Between a robot's roll joint and its forearm a hollow link is needed, 300 a year, to carry an estimated 530 N m of bending and 216 N m of peak twist, with a thin cable bundle along its axis. With the joint's face as datum, that side offers a recess 86 mm across and 4 deep, eight M6 threads on a 126 mm circle starting at 22.5°, and a 6 mm dowel 63 mm above the axis. The forearm's face lies 134 mm further on, with a 100 mm bore, eight M6 threads at 68 mm to either side and 60 above and below (six in two rows of three, two at mid-height), and a 6 mm dowel 34 to the right, seen from the joint, and 60 up; light weight matters, as the arm carries it far out.

Both sets of screws can only go in from between the two faces, so the link is a slim tube with a flange at each end. The tube is 93 mm outside: beside the 126 mm circle that leaves room for washers and an angled wrench.

With a 78 mm bore the section modulus is 39,900 mm³. Bending gives 13 MPa and twist about 3, low for heat-treated A356. Iron would be over twice as heavy for strength that isn't needed.

The shape suits sand casting at this volume. A straight core makes the bore, and fillets lead the tube into flanges 14 and 17 mm thick. Each flange then gets its outer face, a 3.5 mm spigot, the screw seats behind it and the holes in one set-up, so they agree with each other. The spigots are 0.15 mm under their bores; the dowels fix the angle.

CAD program (build123d, mm):

```python
"""Neck."""

import math
from functools import cache
from typing import NamedTuple
from build123d import *

PITCH = {3: 0.5, 4: 0.7, 5: 0.8, 6: 1, 8: 1.25, 10: 1.5, 12: 1.75, 16: 2, 20: 2.5}
TAP_DRILL = {3: 2.5, 4: 3.3, 5: 4.2, 6: 5, 8: 6.8, 10: 8.5, 12: 10.2, 16: 14, 20: 17.5}
CLEARANCE = {3: 3.4, 4: 4.5, 5: 5.5, 6: 6.6, 8: 9, 10: 11, 12: 13.5, 16: 18}
COUNTERBORE = {3: 6.5, 4: 8, 5: 10, 6: 11, 8: 15, 10: 18, 12: 20, 16: 36}
MILLED_PLAY = 0.15
LEAD_IN = 0.5
DRAFT = 1.2
UP = (Align.CENTER, Align.CENTER, Align.MIN)
WAYS = {"+X": ((1, 0, 0), (0, 1, 0)), "-X": ((-1, 0, 0), (0, -1, 0)), "+Y": ((0, 1, 0), (-1, 0, 0)),
        "-Y": ((0, -1, 0), (1, 0, 0)), "+Z": ((0, 0, 1), (1, 0, 0)), "-Z": ((0, 0, -1), (1, 0, 0))}


def facing(way, x=0, y=0, z=0):
    """The plane through a point that looks one way; on upright planes the second axis points up."""
    return Plane((x, y, z), x_dir=WAYS[way][1], z_dir=WAYS[way][0])


def polar(radius, angle, centre=(0, 0)):
    return centre[0] + radius * math.cos(math.radians(angle)), centre[1] + radius * math.sin(math.radians(angle))


def circle(d, count, start=90):
    return tuple(polar(d / 2, start + 360 * k / count) for k in range(count))


def grid(xs, ys):
    return tuple((x, y) for x in xs for y in ys)


class Bolts(NamedTuple):
    """A pattern of screws. The seat is the face with the threads, and looks toward the heads."""
    m: int
    length: float
    grip: float
    points: tuple = ((0, 0),)
    seat: Plane = Plane.XY
    through: float = 0  # the wall, if it is tapped right through
    fine: float = 0  # the pitch, if it isn't the coarse one

    @property
    def pitch(self):
        return self.fine or PITCH[self.m]

    @property
    def drill(self):
        return self.m - self.fine if self.fine else TAP_DRILL[self.m]

    @property
    def thread(self):
        return self.through or math.ceil(self.length - self.grip + 1.5 * self.pitch)

    @property
    def depth(self):
        return self.through or self.thread + math.ceil(2 * self.pitch)

    def on(self, seat):
        return self._replace(seat=seat)


class Reducer(NamedTuple):
    """Cycloidal or strain wave unit; the output face lies on z = 0 and the input looks up."""
    name: str
    grams: tuple  # case, output, input
    output: int
    front: int
    flange: tuple  # diameter, from, to
    rear: tuple  # diameter, to
    length: int
    bore: int  # room for the input
    case_bolts: Bolts
    output_bolts: Bolts


FOREARM_LENGTH = 760
ROLL_RATIO = 50
ROLL_UNIT = Reducer(f"strain wave reducer, hollow 32, {ROLL_RATIO} to 1, 76 N m, with crossed roller bearing", (3060, 900, 400),
                    94, 115, (147, 16, 27), (115, 60), 60, 44, Bolts(5, 50, 34, circle(134, 12, 15)), Bolts(5, 25, 17, circle(72, 12)))
BARREL = (147, 160, 230)  # diameter, from, to
ROLL_X = BARREL[2] + ROLL_UNIT.flange[2]  # the reducer's output face
ROLL_FLANGE_FACE = 34
NECK_SPIGOTS = (86, 100)
NECK_X, NECK_LENGTH, NECK_D, NECK_BORE, NECK_SPIGOT = ROLL_X + ROLL_FLANGE_FACE, 134, 93, 78, 3.5
NECK_FLANGE = (160, 144, 17)
NECK_BOLTS = Bolts(6, 30, 14, circle(126, 8, 22.5), facing("+X"))
NECK_DOWEL, NECK_DOWEL_POINTS = (6, 16), ((0, 63), (34, 60))  # one in each flange
FOREARM_REAR = NECK_X + NECK_LENGTH - FOREARM_LENGTH
FOREARM_SEAT = facing("-X", FOREARM_REAR)
FOREARM_BOLTS = Bolts(6, 30, NECK_FLANGE[2], grid((-68, 0, 68), (-60, 60)) + grid((-68, 68), (0,)), FOREARM_SEAT)
NECK_FLANGE_BOLTS = (NECK_BOLTS, FOREARM_BOLTS.on(facing("-X", NECK_LENGTH)))


def pad(w, h, r, x=0, y=0):
    with BuildSketch() as outline:
        with Locations((x, y)):
            RectangleRounded(w, h, r)
    return outline.sketch


def span(x0, x1, y0, y1, r):
    return pad(x1 - x0, y1 - y0, r, (x0 + x1) / 2, (y0 + y1) / 2)


def disc(d, x=0, y=0):
    with BuildSketch() as outline:
        with Locations((x, y)):
            Circle(d / 2)
    return outline.sketch


def drafted(outline, parting, up, down=0, edges=(0, 0), taper=DRAFT):
    """A cast body that narrows both ways from its parting, with the edges of its two ends rounded."""
    with BuildPart() as body:
        for height, radius, turn_over in ((down, edges[1], True), (up, edges[0], False)):
            if height:
                extrude(outline, height, taper=taper)
                if radius:
                    fillet(body.faces().sort_by(Axis.Z)[-1].edges(), radius)
                if turn_over:
                    mirror(about=Plane.XY, mode=Mode.REPLACE)
    return parting.location * body.part


def prism(outline, plane, start, end, mode=Mode.ADD):
    extrude(plane.offset(start).location * outline, end - start, dir=plane.z_dir, mode=mode)


def revolved(points, plane=Plane.XY, rounds=(), mode=Mode.ADD):
    """Turns a section (r, z) about the plane's normal; rounds: (corner number, radius)."""
    with BuildSketch() as section:
        with BuildLine():
            Polyline(*points, close=True)
        make_face()
        for k, radius in rounds:
            fillet(section.vertices().sort_by_distance((*points[k], 0))[0], radius)
    revolve(plane.location * Plane.XZ.location * section.sketch, Axis(plane.origin, plane.z_dir), mode=mode)


def rod(d, start, end, plane=Plane.XY, points=((0, 0),), mode=Mode.ADD):
    with Locations(*[plane.location * Pos(x, y, start) for x, y in points]):
        Cylinder(d / 2, end - start, align=UP, mode=mode)


def cleared(bolts, sunk=0):
    """Clearance holes through the grip, and counterbores so far above it."""
    rod(CLEARANCE[bolts.m], 0, bolts.grip, bolts.seat, bolts.points, Mode.SUBTRACT)
    if sunk:
        rod(COUNTERBORE[bolts.m], bolts.grip, bolts.grip + sunk, bolts.seat, bolts.points, Mode.SUBTRACT)


@cache
def neck_skin():
    flange, tube, (w, h, thick) = BARREL[0] / 2, NECK_D / 2, NECK_FLANGE
    rear, front = NECK_BOLTS.grip + 3, NECK_LENGTH - thick - 3  # the flanges' inner faces, on the parting
    with BuildPart() as skin:
        rod(2 * flange, -10, rear + 5, facing("+X"))
        add(drafted(span(-7, rear, -100, 100, 3), Plane.XZ, 90, 90), mode=Mode.INTERSECT)
        revolved([(0, rear - 4), (tube + 9, rear - 4), (tube, rear + 3), (tube, front - 3), (tube + 9, front + 4), (0, front + 4)], facing("+X"), ((2, 8), (3, 8)))
        add(drafted(span(front, NECK_LENGTH + 7, -h / 2, h / 2, 4), Plane.XZ, w / 2, w / 2, (2, 2)))
    return skin.part


def neck_islands():
    """What stays as cast inside the screw seats of each flange."""
    return disc(NECK_D + 18), pad(NECK_FLANGE[0] - 38, NECK_FLANGE[1] - 38, 20)


with BuildPart() as neck:
    add(neck_skin())
    rod(NECK_BORE, -20, NECK_LENGTH + 20, facing("+X"), mode=Mode.SUBTRACT)
    for bolts, d, island, dowel in zip(NECK_FLANGE_BOLTS, NECK_SPIGOTS, neck_islands(), NECK_DOWEL_POINTS):
        r = (d - MILLED_PLAY) / 2
        revolved([(0, -NECK_SPIGOT), (r - LEAD_IN, -NECK_SPIGOT), (r, LEAD_IN - NECK_SPIGOT), (r, 0), (120, 0), (120, -12), (0, -12)], bolts.seat, mode=Mode.SUBTRACT)
        prism(disc(240) - island, bolts.seat, bolts.grip, bolts.grip + 6, Mode.SUBTRACT)
        cleared(bolts)
        rod(NECK_DOWEL[0], 0, bolts.grip, bolts.seat, (dowel,), Mode.SUBTRACT)

result = neck.part
```
